- Sliding base of a hook that draws totes into a robot's carriage. It links guide block, drive belt and hook.
- Datum: the guide block's centre, z 0 at its top; travel is along x, 500 mm.
- Block: M3 on 25 x 25.
- Belt at y 45, its cords at z -11, gripped by a jaw 34 x 36 under the plate, with M4 screws at x 38, y 33 and 57.
- An upright fin of mild steel, 8 x 48, is welded on along the centre line and carries the hook through a slot in the floor.
- An inductive home sensor, M12 with a range of 4 mm, looks along y at x 0, z 3. Its face is at y -104 and it needs steel 2 mm away.
- The floor's underside is at z 29.
- Belt pull 220 N, 500 N at peak.
- 100 a year.

Three neighbours lie at different distances from the rail, and one flat plate can reach them all. Mild steel suits it twice over: the fin welds to it, and as a material it takes nothing off the sensor's range. I take 6 mm, laser cut and drilled, with plating after welding.

The middle is 56 x 40 over the block. The four M3 heads fit on both sides of the 8 mm fin, with nearly 6 mm to spare for a key.

An arm 34 wide reaches out to the belt. At 500 N, with the belt 25 mm beyond the arm's root, it sees 12.5 N·m / 1156 mm³ = 11 MPa in bending. The belt also pulls 14 mm below the plate's mid-plane and twists the arm: 7 N·m / 369 mm³ = 19 MPa in shear. Both together stay far below the 235 MPa at which mild steel yields.

On the other side a tongue 16 wide runs to y -102 and serves as the sensor's flag. Its edge is 6 high, half the height of the 12 x 12 target that an M12 sensor's range is rated on. That costs some of the 4 mm, but the gap takes only 2. The tongue saves a separate bracket that could bend or come loose and shift the home position.

The part in CadQuery (millimetres):

```python
"""Hook plate. The guide block's centre, x 0 in the brief, is at x 550 here; y and z are the brief's."""

import cadquery as cq

SIDES = (-1, 1)  # right, left
CLEAR = {2: 2.4, 2.5: 2.9, 3: 3.4, 4: 4.5, 5: 5.5, 6: 6.6, 8: 9, 10: 11, 12: 13.5}  # ISO 273 clearance holes
MINI_HOLES = 25
HOOK_X = 550
HOOK_PLATE_T = 6
HOOK_FLAG_Y = -102
HOOK_BELT_Y = 45
HOOK_CLAMP_X = 588
HOOK_CLAMP_L = 34
HOOK_CLAMP_DY = 12


def outline(points, thickness):
    """A polygon plate; a third number rounds that corner."""
    body = cq.Workplane("XY").polyline([p[:2] for p in points]).close().extrude(thickness)
    for p in points:
        if len(p) > 2:
            body = body.edges(cq.selectors.NearestToPointSelector((*p[:2], thickness / 2))).fillet(p[2])
    return body


HOOK_CLAMP_HOLES = [(0, s * HOOK_CLAMP_DY) for s in SIDES]

x0, x1, x2, y1 = HOOK_X - 28, HOOK_CLAMP_X - HOOK_CLAMP_L / 2, HOOK_CLAMP_X + HOOK_CLAMP_L / 2, HOOK_BELT_Y + HOOK_CLAMP_DY + 6
plate = outline([(x0, -20, 3), (HOOK_X - 8, -20, 4), (HOOK_X - 8, HOOK_FLAG_Y, 2), (HOOK_X + 8, HOOK_FLAG_Y, 2), (HOOK_X + 8, -20, 4),  # the home sensor's flag
                 (HOOK_X + 28, -20, 3), (x2, 20, 3), (x2, y1, 3), (x1, y1, 3), (x1, 20, 4), (x0, 20, 3)], HOOK_PLATE_T)
plate = (
    plate.faces(">Z").workplane(origin=(HOOK_X, 0, 0))
    .rect(MINI_HOLES, MINI_HOLES, forConstruction=True).vertices()
    .hole(CLEAR[3])
)
plate = (
    plate.faces(">Z").workplane(origin=(HOOK_CLAMP_X, HOOK_BELT_Y, 0))
    .pushPoints(HOOK_CLAMP_HOLES)
    .hole(CLEAR[4])
)

result = plate
```
